Nine steel balls of 1.588 mm run between two grooved washers in a small thrust bearing, and need a part that spaces them evenly on a 7.5 mm circle. Measured from the plane of the ball centres, the flat washer faces lie 0.644 mm away on either side; a 5 mm spindle passes through the middle and a 10 mm bore surrounds the set. The part travels with the balls, swinging 5° either way 2,500 times a minute, and must touch neither washers, spindle nor bore while the bearing runs. It carries no thrust. When the bearing is opened for cleaning, the balls must stay in it, free to spin. It works in grease at −20 to 80 °C, and 500,000 are needed a year.

Holding the balls from both sides in so little height calls for thin sheet: 0.15 mm stainless steel 304, pressed into a ring-shaped channel. The web has nine holes of 1.5 mm, through which the balls show but can't pass. Before closing, the walls stand 1.85 mm apart and let the balls in. One stroke then leans both lips in by 35° and narrows the mouth to 1.44 mm.

Each ball keeps about 0.02 mm of play all round. The channel is 0.94 mm high and floats up to 0.06 mm along the axis, which still leaves about 0.12 mm to either washer.

With a bore of 5.35 mm and an outside of 9.65 mm it stands 0.175 mm from the spindle and from the bore around it. Bends have a 0.15 mm inside radius, and the holes are pierced after forming, within the flat of the web. The inner wall is kept short because it is stretched from a smaller hole.

The part in FreeCAD (millimetres):

```python
"""Cage. A pressed channel, open downward, with a hole for each ball."""

from math import cos, radians, sin, tan
import FreeCAD as App
import Part
from FreeCAD import Vector

BALLS = 9
PITCH_D = 7.5
SHEET = 0.15
CAGE_W = 2.15
CAGE_TOP = 0.47
POCKET_D = 1.5  # smaller than the ball
BEND_R = 0.15
KNEE = 0.09  # the walls run straight down to this far below the balls' equator
LIP = 0.4  # length of each wall below its knee before closing
LEAN = 35  # the lips are closed in so far, and keep the balls with play
lean = radians(LEAN)

half = CAGE_W / 2 - SHEET
lip = LIP - SHEET / 2 * lean
edge = (half - lip * sin(lean), -KNEE - lip * cos(lean))

# centres of the bends at the corner and the knee
bend_x = half - BEND_R
corner_z = CAGE_TOP - SHEET - BEND_R
knee_z = -KNEE + BEND_R * tan(lean / 2)


def channel(r):
    """One face of the sheet, from lip to lip, with bends of radius r."""
    wall = [
        (bend_x, corner_z + r),
        (bend_x + r * cos(radians(45)), corner_z + r * sin(radians(45))),
        (bend_x + r, corner_z),
        (bend_x + r, knee_z),
        (bend_x + r * cos(lean / 2), knee_z - r * sin(lean / 2)),
        (bend_x + r * cos(lean), knee_z - r * sin(lean)),
        (edge[0] + (r - BEND_R) * cos(lean), edge[1] - (r - BEND_R) * sin(lean)),
    ]
    return [Vector(PITCH_D / 2 - x, 0, z) for x, z in reversed(wall)] + [
        Vector(PITCH_D / 2 + x, 0, z) for x, z in wall
    ]


inside = channel(BEND_R)
outside = channel(BEND_R + SHEET)[::-1]

edges = []
for side, other in ((inside, outside), (outside, inside)):
    start = side[0]
    for straight, middle, bend in zip(side[1::3], side[2::3], side[3::3]):
        edges.append(Part.LineSegment(start, straight).toShape())
        edges.append(Part.Arc(straight, middle, bend).toShape())
        start = bend
    edges.append(Part.LineSegment(start, side[-1]).toShape())
    edges.append(Part.LineSegment(side[-1], other[0]).toShape())
profile = Part.Face(Part.Wire(edges))

depth = SHEET + BEND_R
pocket = Part.makeCylinder(POCKET_D / 2, depth, Vector(PITCH_D / 2, 0, CAGE_TOP - depth))
pockets = [pocket.rotated(Vector(0, 0, 0), Vector(0, 0, 1), i * 360 / BALLS) for i in range(BALLS)]

result = profile.revolve(Vector(0, 0, 0), Vector(0, 0, 1), 360).cut(pockets)
Part.show(result)
```
